- Outer length of the right wing's flap. It is bonded end to end to an inner length, which has the drive, and swings with it from 0 to 45° down.
- Datum: the hinge axis, with x outward from the aircraft's centre.
- Joint with the inner flap at x 432. Two pegs, 3 × 2.4 mm, stick out 6 mm there, at 3.9 mm aft, 2 mm up and at 24 mm aft, 3 mm down.
- A fixed rib face stands at x 800.
- Hinge: a 3 mm rod, pushed in from the root; nylon bushes 4.5 mm across, 5 mm long. A fixed lug, 2 mm thick, holds the rod at x 570.
- The flap is held endwise at x 345, on the inner length, with 0.4 mm of play each way. Allow 0.3 per cent of scatter and 35 K of warming.
- Trailing edge: 48 mm aft at x 432, 45 mm at x 797. Underside 5.3 mm below the axis.
- Air load: 0.15 N m about the hinge.
- 150 a year.

Length decides the gaps. Nylon grows about 0.35 per cent in 35 K; with scatter that makes 0.65 per cent. From x 345 this is 1.5 mm at the lug and 2.9 mm at the outer end. So the lug's slot has 2 mm on each side, and the flap ends at x 796.8, 3.2 mm short of the rib. The play at x 345 can add 0.4 mm: the lug still clears, by 0.1 mm, while the outer end, at 3.3 mm, can just touch the rib. It doesn't jam there, as the flap is free to slide back.

It is printed hollow in nylon powder with 0.8 mm walls, a round nose of 5.3 mm radius and flat faces to a 0.9 mm trailing edge. The nose is solid only at the ends and beside the lug. The rod runs there in a 3.3 mm bore, with pockets for two bushes that do the bearing. Funnels 3 mm long catch the rod's end as it crosses each hollow.

At the joint, sockets 0.2 mm larger than the pegs carry the torque: 0.15 N m over 20.7 mm is 7 N on each. An opening in each end wall lets the loose powder out.

The part in build123d (millimetres):

```python
"""Right outer flap. It lies at negative x: the left one is drawn, with x outward from the aircraft's centre, and then mirrored. y runs aft and z up from the hinge axis."""

import functools
import math
from bisect import bisect
from build123d import *

CUT = Mode.SUBTRACT
ROOT_X, BREAK_X, TIP_X = 62, 801, 1070
WING = [(ROOT_X, 300, 552, 6, 31.5, 36.4, 0), (TIP_X, 386, 542, 6, 13, 30.8, 0)]
TRAILING_T = 0.9
SKIN_X = ROOT_X + 2
HINGE_Y = 500
HINGE_ROD_D = 3
SURFACE_R = 5.3
SURFACE_WALL = 0.8
FLAP_X, FLAP_JOINT_X, AILERON_X = (SKIN_X + 2, BREAK_X - 4.2), 432, (BREAK_X + 2.5, TIP_X - 1.5)  # the flap is sintered in two lengths
LUG_GAP = {240: 1.5, 345: 0.4, 570: 2, 940: 0.4}  # one lug locates each surface; the other gaps take 0.3 per cent of scatter and 35 K of growth
BUSH_D = 4.5
BUSH_L = 5
KNUCKLE_L = 8
FUNNEL_L = 3
RIB_T = 2
ARM_T = 2


def box(x0, x1, y0, y1, z0, z1):
    return Solid.make_box(x1 - x0, y1 - y0, z1 - z0, Plane((x0, y0, z0)))


def peg(d, start, way, length):
    return Solid.make_cylinder(d / 2, length, Plane(start, z_dir=way))


def row_at(rows, t):
    """The row at t, on curves that pass through all rows without overshooting; straight beyond the ends."""
    rates = [[(v - u) / (b[0] - a[0]) for u, v in zip(a, b)] for a, b in zip(rows, rows[1:])]
    if not rows[0][0] < t < rows[-1][0]:
        end = 0 if t <= rows[0][0] else -1
        return [v + rate * (t - rows[end][0]) for v, rate in zip(rows[end], rates[end])][1:]
    slopes = [rates[0], *([2 * p * q / (p + q) if p * q > 0 else 0 for p, q in zip(a, b)] for a, b in zip(rates, rates[1:])), rates[-1]]
    k = bisect([r[0] for r in rows], t) - 1
    h = rows[k + 1][0] - rows[k][0]
    f = (t - rows[k][0]) / h
    return [(1 + 2 * f) * (1 - f) ** 2 * a + f * (1 - f) ** 2 * h * p + f * f * (3 - 2 * f) * b + f * f * (f - 1) * h * q
            for a, b, p, q in zip(rows[k], rows[k + 1], slopes[k], slopes[k + 1])][1:]


def across(face, x0=-70, x1=70):
    """A side view, drawn in (y, z), extruded from x0 to x1."""
    return Solid.extrude(Plane.YZ.offset(x0) * face, (x1 - x0, 0, 0))


def rounded(size, radius, at, angle=0):
    with BuildSketch() as sketch:
        with Locations(at):
            RectangleRounded(*size, radius, rotation=angle)
    return sketch.face()


def surface_section(x, depth=0):
    """A flap's or aileron's section about its hinge: a round nose and two flat faces."""
    r, chord, low = SURFACE_R - depth, row_at(WING, x)[1] - HINGE_Y, -SURFACE_R + depth
    rise = TRAILING_T - SURFACE_R
    slope = math.asin(SURFACE_R / math.hypot(chord, rise)) - math.atan2(rise, chord)
    shoulder = Vector(x, r * math.sin(slope), r * math.cos(slope))
    end = chord if not depth else shoulder.Y + (shoulder.Z - low - 1) / math.tan(slope)
    heel, edge = Vector(x, end, low), Vector(x, end, shoulder.Z - (end - shoulder.Y) * math.tan(slope))
    return Wire([Edge.make_three_point_arc((x, 0, low), (x, -r, 0), shoulder), Edge.make_line(shoulder, edge), Edge.make_line(edge, heel), Edge.make_line(heel, (x, 0, low))])


def surface_body(x0, x1, depth=0):
    return Solid.make_loft([surface_section(x, depth) for x in (x0, x1)], ruled=True)


HORN_REACH = 14


def knuckles(x0, x1):
    """A surface's stretches of solid nose at its ends and lugs, and its slots for the lugs, each as (start, end)."""
    inside = [(x - RIB_T / 2 - gap, x + RIB_T / 2 + gap) for x, gap in LUG_GAP.items() if x0 < x < x1]
    return [(x0 - 1, x0 + KNUCKLE_L), *((a - FUNNEL_L - 2, b + KNUCKLE_L) for a, b in inside), (x1 - KNUCKLE_L - FUNNEL_L, x1 + 1)], inside


def bushes(x0, x1):
    """Where the hinge bushes of a surface begin: at its two ends, and outboard of each lug."""
    return [x0 + 1.5, *(b + 1.5 for _, b in knuckles(x0, x1)[1]), x1 - 1.5 - BUSH_L]


BUSH_X = [*bushes(*FLAP_X), *bushes(*AILERON_X)]


def control_surface(x0, x1, horn_x=None):
    """Hollow, with knuckles for the hinge rod at its ends, beside each rib's lug and round the horn. A funnel leads the rod into each but the first; the bushes are bonded into pockets in the nose."""
    (solid, slots), bore = knuckles(x0, x1), HINGE_ROD_D + 0.3
    with BuildPart() as room:
        add(surface_body(x0 + 1, x1 - 1, SURFACE_WALL))
        add([box(a, b, -9, 6.5, -9, 9) for a, b in solid], mode=CUT)
        if horn_x:
            add(box(horn_x - 2 - FUNNEL_L, horn_x + 4, -9, HORN_REACH + 1.5, -9, 9), mode=CUT)
    with BuildPart() as part:
        add(surface_body(x0, x1))
        add(room.part, mode=CUT)
        add([peg(bore, (x0 - 1, 0, 0), (1, 0, 0), x1 - x0 + 2), across(rounded((12, 4.4), 2.1, (14, -1.7)), x0 - 1, x0 + 2), across(rounded((12, 4.4), 2.1, (14, -1.7)), x1 - 2, x1 + 1)], mode=CUT)
        add([box(a, b, -9, 5.2, -9, 9) for a, b in slots] + [across(rounded((12, BUSH_D + 0.1), BUSH_D / 2, (BUSH_D / 2 - 5.95, 0)), x - 0.1, x + BUSH_L + 0.1) for x in BUSH_X if x0 < x < x1], mode=CUT)
        add([Solid.make_cone(SURFACE_R - 1.1, bore / 2, FUNNEL_L, Plane((x, 0, 0), z_dir=(1, 0, 0))) for x in (*(a for a, _ in solid[1:]), *([horn_x - 2 - FUNNEL_L] if horn_x else []))], mode=CUT)
        if horn_x:
            add(box(horn_x - ARM_T / 2 - 0.1, horn_x + ARM_T / 2 + 0.1, -9, HORN_REACH + 0.1, -9, 9), mode=CUT)
    return part.part


@functools.cache
def make_left_outer_flap():
    with BuildPart() as flap:
        add(control_surface(FLAP_JOINT_X + 0.05, FLAP_X[1]))
        add([across(rounded((3.2, 2.6), 1.1, (y, z)), FLAP_JOINT_X, FLAP_JOINT_X + 6.5) for y, z in ((3.9, 2), (24, -3))], mode=CUT)
    return flap.part


part = make_left_outer_flap()

with BuildPart() as other:
    add(part)
    mirror(about=Plane.YZ, mode=Mode.REPLACE)

result = other.part
```
